A servo motor turns a robot's tool axis through this pinion, which drives a wheel of 48 teeth, module 1.5, at a centre distance of 60 mm. Measured from the motor's mounting face, the 19 mm shaft has a shoulder at 4 mm and ends at 35 mm; its key is 6 mm wide and 18 mm long. The wheel's teeth lie from 19 to 31 mm. A 25 mm washer, pulled by a screw in the shaft's end, must bear on the pinion and not on the shaft. Motor and pinion are withdrawn together through a 56 mm bore. Torque peaks at 3 N·m and reverses often, at up to 3,800 rpm, in grease. One goes into each of 400 robots a year.

A 60 mm centre distance at module 1.5 needs 80 teeth in all, so the pinion has 32 and the pair reduces by 1.5. Its tips measure 51 mm and pass the 56 mm bore with 2.5 mm all round.

The load is light: 3 N·m at a 24 mm pitch radius is 125 N on the teeth, and the key's flanks see about 10 MPa. Constant reversals make wear the concern, so the blank is 42CrMo4, turned, hobbed and hardened.

The teeth are 14 mm wide and overlap the wheel by 1 mm at each end, which absorbs small errors in axial position. A 36 mm hub carries them from the shaft's shoulder to where the wheel is. The whole piece is 32 mm long and ends 1 mm past the shaft, so the washer clamps the pinion. Bore and keyway run straight through, which keeps broaching simple.

The model, in CadQuery:

```python
"""Axis 6 pinion. z = 0 is at the shaft's shoulder, 4 mm from the motor's mounting face; z runs toward the shaft's end."""

import math
import cadquery as cq

KEY = {3: (3, 1.8), 4: (4, 2.5), 6: (6, 3.5), 8: (7, 4)}  # DIN 6885, by width: height, depth in the shaft
LEAD_IN = 0.5
BACKLASH = 0.1


def polar(radius, angle):
    return radius * math.cos(math.radians(angle)), radius * math.sin(math.radians(angle))


def flipped(points):
    """The same points, seen from the other side."""
    return [(x, -y) for x, y in points]


def tips(module, teeth):
    return module * (teeth + 2)


MOTOR_SHAFT, MOTOR_REACH, MOTOR_KEY = 19, 35, 6
SHAFT_COLLAR = (6, 4)
CASE_REAR = 72
PLATE_T = 14
MOTOR_X = CASE_REAR - PLATE_T
MODULE = 1.5
PINION_COUNT, PINION_X, PINION_SEAT = 32, MOTOR_X + SHAFT_COLLAR[1], MOTOR_REACH + 1 - SHAFT_COLLAR[1]
PINION_HUB = 36
WHEEL_X = 77
TEETH_START, TEETH_END = WHEEL_X - 1 - PINION_X, WHEEL_X + 13 - PINION_X


def half_gap(module, teeth, radius):
    """Half the angle of an involute tooth gap at that radius, in radians."""
    pitch, pressure = module * teeth / 2, math.radians(20)
    angle = math.acos(min(1, pitch * math.cos(pressure) / radius))
    return (math.pi * module + BACKLASH) / (4 * pitch) - math.tan(pressure) + pressure + math.tan(angle) - angle


def hob(module, teeth, start, end):
    """A spur gear's gaps; a tooth stands on +x."""
    pitch = module * teeth / 2
    form = max(pitch - module, pitch * math.cos(math.radians(20)))
    radii = (form, pitch + 0.1 * module, pitch + 1.1 * module)
    flank = [polar(r, math.degrees(half_gap(module, teeth, r))) for r in radii]
    root = (pitch - 1.25 * module, 0.75 * flank[0][1])
    far = flipped(flank)
    gap = (
        cq.Workplane("XY", origin=(0, 0, start))
        .moveTo(*flank[0])
        .threePointArc(flank[1], flank[2])
        .lineTo(*far[2])
        .threePointArc(far[1], far[0])
        .lineTo(root[0], -root[1])
        .lineTo(*root)
        .close()
        .extrude(end - start)
        .val()
    )
    return cq.Workplane("XY").polarArray(0, 180 / teeth, 360, teeth).eachpoint(lambda loc: gap.moved(loc))


def keyway_top(width, shaft):
    height, depth = KEY[width]
    return shaft / 2 - depth + height + 0.2


def broach(width, shaft, length):
    """A hub's keyway, on +x."""
    return cq.Workplane("XY").box(keyway_top(width, shaft), width, length, centered=(False, True, False))


rim = (
    cq.Workplane("XY", origin=(0, 0, TEETH_START))
    .circle(tips(MODULE, PINION_COUNT) / 2)
    .extrude(TEETH_END - TEETH_START)
    .faces("<Z or >Z")
    .chamfer(LEAD_IN)
)

blank = (
    cq.Workplane("XY")
    .circle(PINION_HUB / 2)
    .extrude(PINION_SEAT)
    .union(rim)
    .faces(">Z")
    .workplane(origin=(0, 0, PINION_SEAT))
    .hole(MOTOR_SHAFT)
    .faces("<Z or >Z")
    .chamfer(LEAD_IN)
)

result = (
    blank
    .cut(broach(MOTOR_KEY, MOTOR_SHAFT, PINION_SEAT))
    .cut(hob(MODULE, PINION_COUNT, TEETH_START, TEETH_END))
)
```
